- Closes the elbow half of a robot forearm's open back, over a drive board and its wires.
- Datum: the elbow's axis on the casting's flat rim; places run along the arm.
- The casting is round at the elbow, Ø92. At 140 it is 77 mm wide, but only 63 mm at the rim. The cover continues its outside.
- M3 threads, 8 mm deep, lie at -38.5 on the middle line, and at 100, 25 mm to either side.
- A 1 mm foam strip on the rim must be squeezed to 0.7 mm, no more.
- The rim slopes by 4° to the drive board, whose sockets stand 6 mm above it at the axis and 8 mm at -28.
- At 144 a second cover with a 2.5 mm wall follows. The two are bonded in line, under a cable tie.
- Damp air, light knocks from stems. 50 a year.

Fifty a year of a freely curved shell don't pay for a mould, so it is sintered from PA12 powder and painted. The wall is 2.5 mm. At the elbow the cover's top runs parallel to the board, 13 mm over the rim at the axis, which leaves some 4 mm above the sockets.

The gasket must not depend on how hard someone tightens the screws. Each screw therefore has a Ø7 foot that stands on the casting, while the edge stays 0.7 mm above it. The heads sit 2 mm above the rim at the bottom of Ø6.5 wells, so an M3 x 8 has 6 mm in the metal. At 100 the cover falls away to the sides, and the wells' outer lips lie only 4.2 mm above the rim: a cap head, 3 mm high, stands 0.8 mm over them and can catch stems. The screws must therefore have button heads, 1.65 mm high, which stay below the lips. Solid posts of Ø9 surround the wells.

At the far end a tongue runs on 6 mm under the next cover. It is 1.5 mm thick, with 0.15 of play for the adhesive. It lines the two up while they are bonded, and the tie presses on the doubled wall.

CAD program (CadQuery, mm):

```python
"""Forearm root cover: the first of two lengths that are lapped and bonded under a tie, to fit the printer.
The elbow's axis is X, the arm runs along Z and the cover's outside faces -X; the brief's datum, on the rim, lies at x = 8."""

import math
import cadquery as cq

CLEAR = {2.5: 2.9, 3: 3.4, 4: 4.5, 5: 5.5, 6: 6.6, 8: 9, 10: 11}
CAP_HEAD = {2.5: 4.5, 3: 5.5, 4: 7, 5: 8.5, 6: 10, 8: 13, 10: 16}
COVER_WALL = 2.5
GASKET_T, COVER_GAP, COVER_LAP = 1, 0.7, (6, 1.5, 0.15)  # a foam strip, and what the covers' feet squeeze it to; a lap's length, wall and play
R_ELBOW = 46
ELBOW_MOUTH = 105
FORE_BEAM = [(0, -3.5, 100, -44.5, 44.5, 3), (38, -6, 99, -43.5, 43.5, 3), (56, -7.5, 88, -42.5, 42.5, 2.9), (76, -9, 77, -41.5, 41.5, 2.8), (100, -11, 68, -40, 40, 2.6), (140, -14, 60, -38.5, 38.5, 2.5), (220, -19, 53, -36, 36, 2.4), (330, -25, 47, -35, 35, 2.3)]
FORE_BACK, FORE_EDGE, FORE_RIM, FORE_LEAN, FORE_STRAPS = -5, 18, 8, 4, (144, 272)
FORE_COVER_SCREWS = [(0, -38.5), (-25, 100), (25, 100), (-22, 205), (22, 205), (0, 361)]


def section(z, x0, x1, y0, y1, n, slope):
    """The outline across the arm at z: x0 to x1 wide at y = 0, y0 to y1 high. n: 2 an ellipse, 3 full, 6 nearly square. Both halves lean in from y = 0 by slope, the draft."""
    x, half, edges = (x0 + x1) / 2, (x1 - x0) / 2, []
    for high in (y1, y0):
        lean = min(slope * abs(high), 0.6 * half)
        turns = [k * math.pi / 400 for k in range(401)]
        rise = [abs(math.sin(t)) ** (2 / n) if 0 < k < 400 else 0 for k, t in enumerate(turns)]
        fine = [cq.Vector(x + (half - lean * r) * math.copysign(abs(math.cos(t)) ** (2 / n), math.cos(t)), high * r, z) for t, r in zip(turns, rise)]
        run = [0]
        for a, b in zip(fine, fine[1:]):
            run.append(run[-1] + (b - a).Length)
        points = [fine[0]]
        for k in range(1, 12):
            s = run[-1] * k / 12
            i = sum(u <= s for u in run) - 1
            points.append(fine[i] + (fine[i + 1] - fine[i]) * ((s - run[i]) / (run[i + 1] - run[i])))
        points.append(fine[-1])
        ways = [cq.Vector(-lean, way * high, 0).normalized() * (run[-1] / 12) for way in (1, -1)]
        edges.append(cq.Edge.makeSpline(points, tangents=ways, parameters=list(range(13)), scale=False))
    return cq.Wire.assembleEdges(edges)


def even(rows):
    """Rows at even steps, on curves that pass through the given ones and never overshoot them: a loft through uneven sections bulges."""
    steps = [math.hypot(b[0] - a[0], max(abs(v - u) for u, v in zip(a[1:5], b[1:5]))) for a, b in zip(rows, rows[1:])]
    rates = [[(v - u) / h for u, v in zip(a, b)] for a, b, h in zip(rows, rows[1:], steps)]
    slopes = [rates[0], *([2 * p * q / (p + q) if p * q > 0 else 0 for p, q in zip(a, b)] for a, b in zip(rates, rates[1:])), rates[-1]]
    out, count = [], min(max(round(sum(steps) / 15), 20), 40)
    for i in range(count):
        s, k = i * sum(steps) / (count - 1), 0
        while k < len(steps) - 1 and s > steps[k]:
            s, k = s - steps[k], k + 1
        t, h = s / steps[k], steps[k]
        out.append([(1 + 2 * t) * (1 - t) ** 2 * a + t * (1 - t) ** 2 * h * p + t * t * (3 - 2 * t) * b + t * t * (t - 1) * h * q for a, b, p, q in zip(rows[k], rows[k + 1], slopes[k], slopes[k + 1])])
    return out


def body(rows, wall=0.0, past=1.0, draft=1.5):
    """A smooth solid along Z through rows (z, x0, x1, y0, y1, n), cut square at its ends.
    With wall: the room inside, which runs past the open ends."""
    if wall:
        inner = []
        for k, r in enumerate(rows):
            a, b = rows[max(k - 1, 0)], rows[min(k + 1, len(rows) - 1)]
            sides = [r[i] + wall * math.hypot(1, (b[i] - a[i]) / (b[0] - a[0])) * (1 if i % 2 else -1) for i in range(1, 5)]
            inner.append((r[0], *sides, r[5]))
        first, last = inner[0], inner[-1]
        rows = [(first[0] - past, *first[1:]), *inner[1:-1], (last[0] + past, *last[1:])]
    rows = even(rows)
    wires = []
    for k, r in enumerate(rows):
        a, b = rows[max(k - 1, 0)], rows[min(k + 1, len(rows) - 1)]
        steep = min(math.hypot(1, max(abs(b[1] - a[1]), abs(b[2] - a[2])) / (b[0] - a[0])), 4)
        wires.append(section(*r, math.tan(math.radians(draft)) * steep))
    return cq.Workplane(obj=cq.Solid.makeLoft(wires))


FORE_FACE = cq.Plane(
    origin=(FORE_RIM, 0, 0),
    xDir=(0, -1, 0),
    normal=(-math.cos(math.radians(FORE_LEAN)), 0, -math.sin(math.radians(FORE_LEAN))),
)


def pins(spots, d, low, high):
    """Round pins between two heights above the rim."""
    return cq.Workplane(FORE_FACE).workplane(offset=low).pushPoints(spots).circle(d / 2).extrude(high - low)


def stretch(solid, start, end, low=COVER_GAP, high=60):
    """What lies of a solid between two places along a link, and between two heights above its rim."""
    box = (
        cq.Workplane(FORE_FACE)
        .workplane(offset=low)
        .center(0, start)
        .box(120, end - start, high - low, centered=(True, False, False))
    )
    return solid.intersect(box)


def forearm_body(wall=0):
    """The beam and the elbow's barrel; with wall, the room inside them."""
    r, back, edge = R_ELBOW - wall, FORE_BACK + wall, FORE_EDGE - wall
    barrel = (
        cq.Workplane("XZ")
        .moveTo(back, 0)
        .lineTo(back, edge - r)
        .tangentArcPoint((back + edge, -r), relative=False)
        .lineTo(ELBOW_MOUTH, -r)
        .lineTo(ELBOW_MOUTH, 0)
        .close()
        .revolve(360, (0, 0, 0), (1, 0, 0))
    )
    return body(FORE_BEAM, wall).union(barrel)


span = (-60, FORE_STRAPS[0])
spots = [s for s in FORE_COVER_SCREWS if span[0] < s[1] < span[1]]
lap, lap_wall, play = COVER_LAP

# a tongue runs on under the next length, to be bonded there
room = (
    stretch(forearm_body(COVER_WALL), span[0], span[1] - lap)
    .union(forearm_body(COVER_WALL + play + lap_wall))
    .cut(pins(spots, 9, -10, 40))
)
cover = (
    stretch(forearm_body(), *span)
    .union(stretch(forearm_body(COVER_WALL + play), span[0], span[1] + lap))
    .cut(room)
)

# Each screw has a foot, which stands on the casting and so sets the gasket's squeeze.
m, seat_h = 3, 2
cover = (
    cover.union(pins(spots, 2 * m + 1, 0, GASKET_T))
    .cut(pins(spots, CLEAR[m], 0, 60))
    .cut(pins(spots, CAP_HEAD[m] + 1, seat_h, 60))
)

result = cover
```
